This pinion drives the output gear of a steering servo, the most heavily loaded mesh in its gearbox. Heights start at the gearbox floor.

- Mate: 20 teeth, module 0.3, 20°, profile shift −0.55, 6.27 mm over the tips, from 2.95 to 4.9; centre distance 4.05 mm; ratio 20:7.
- Torque at stall 59 mN m, in both directions.
- Spins on a hardened pin of 0.69 mm, greased, at about 500 rpm.
- A bronze wheel with a plain 2.4 mm hole, lying from 1.7 to 2.7, drives it and must not slip.
- Another gear ends at 1.7 below; the ceiling is at 5.0. Above 2.95 the wall is 1.65 mm from the axis.
- 3,000 a year, for hired cars whose steering is often held against obstacles.

With only seven teeth, the pitch radius is 1.05 mm and the tooth force 59 / 1.05 = 56 N before friction. Bronze would be overloaded at this size, so the pinion is 16MnCr5, hobbed and case-hardened: a hard flank over a tough core.

A profile shift of +0.55 removes most of the undercut that seven teeth would have, and fits the mate's −0.55. The root is 1.68 mm across, which leaves 0.49 mm round the 0.7 mm bore. The bore has 0.01 mm of play on the pin.

The teeth are cut over the whole 3.2 mm. The lowest 1.0 mm is only 2.48 mm across, so that seven hard stubs bite into the wheel's 2.4 mm hole and drive without a key. The full teeth above give the wheel a shoulder. They run 2.2 mm long and cover the mate's whole width. The top end stops 0.1 mm below the ceiling, so the gear can float but not wander.

The part in build123d (millimetres):

```python
"""Third pinion. Z = 0 is its lower end, 1.7 above the gearbox floor."""

from math import acos, cos, radians, sin, tan
from typing import NamedTuple
from build123d import *

FINE_LEAD_IN = 0.08
PAD_H = 0.15


class Gear(NamedTuple):
    teeth: int
    module: float
    shift: float
    tip_d: float
    bottom: float  # heights over the gearbox floor
    top: float
    thinning: float = 0.008  # off each tooth, for backlash
    dedendum: float = 1.35
    undercut: float = 0
    root_round: float = 0.25  # the height of the round root, in modules

    @property
    def pitch_d(self):
        return self.teeth * self.module

    @property
    def root_d(self):
        return self.pitch_d + 2 * self.module * (self.shift - self.dedendum)

    @property
    def width(self):
        return self.top - self.bottom


HOBBED = {"thinning": 0.01, "dedendum": 1.25}
FIRST_WHEEL = Gear(54, 0.12, -0.5, 6.61, PAD_H, 0.5)
FIRST_PINION = Gear(9, 0.15, 0.45, 1.765, FIRST_WHEEL.top, 1.7)
THIRD_WHEEL = Gear(41, 0.15, -0.4, 6.3, FIRST_PINION.top, 2.7, dedendum=1.25, root_round=0.55)
THIRD_PINION = Gear(7, 0.3, 0.55, 2.93, THIRD_WHEEL.top, 4.9, **HOBBED)
PRESSURE_ANGLE = 20
THIRD_HUB = (2.4, 0.08)
IDLER_BORE = 0.7


def tooth_outline(gear):
    """Involute teeth, the first of them on +X."""
    angle = radians(PRESSURE_ANGLE)
    base, tip, root = gear.pitch_d / 2 * cos(angle), gear.tip_d / 2, gear.root_d / 2
    thickness = gear.module * (radians(90) + 2 * gear.shift * tan(angle)) - gear.thinning
    hollow = root + gear.root_round * gear.module
    foot = max(base, hollow)

    def half(radius):
        roll = acos(min(base / radius, 1))
        return thickness / gear.pitch_d + tan(angle) - angle - tan(roll) + roll

    def at(radius, turn):
        return radius * cos(turn), radius * sin(turn)

    step, neck = radians(360 / gear.teeth), half(foot) - gear.undercut / hollow
    flank = [foot + (tip - foot) * (k / 4) ** 2 for k in range(5)]
    with BuildSketch() as outline:
        with BuildLine():
            for middle in (k * step for k in range(gear.teeth)):
                for side in (-1, 1):
                    for radii in (flank[:3], flank[2:]):
                        ThreePointArc(*(at(r, middle + side * half(r)) for r in radii))
                    if hollow < foot:
                        Line(at(hollow, middle + side * neck), at(foot, middle + side * half(foot)))
                ThreePointArc(*(at(tip, middle + side * half(tip)) for side in (-1, 0, 1)))
                ThreePointArc(at(hollow, middle + neck), at(root, middle + step / 2), at(hollow, middle + step - neck))
        make_face()
    return outline.sketch


gear = THIRD_PINION
its_wheel = THIRD_WHEEL
hub = THIRD_HUB
bore = IDLER_BORE

stub, end, length = sum(hub) / 2, gear.tip_d / 2 - FINE_LEAD_IN, gear.top - its_wheel.bottom
with BuildPart() as part:
    extrude(tooth_outline(gear), length)
    with BuildSketch(Plane.XZ):
        Polygon((0, 0), (stub - FINE_LEAD_IN, 0), (stub, FINE_LEAD_IN), (stub, its_wheel.width), (end + gear.width, its_wheel.width), (end, length), (0, length), align=None)
    revolve(axis=Axis.Z, mode=Mode.INTERSECT)
    with Locations((0, 0, length)):
        CounterSinkHole(bore / 2, bore / 2 + FINE_LEAD_IN, length, 90)

result = part.part
```
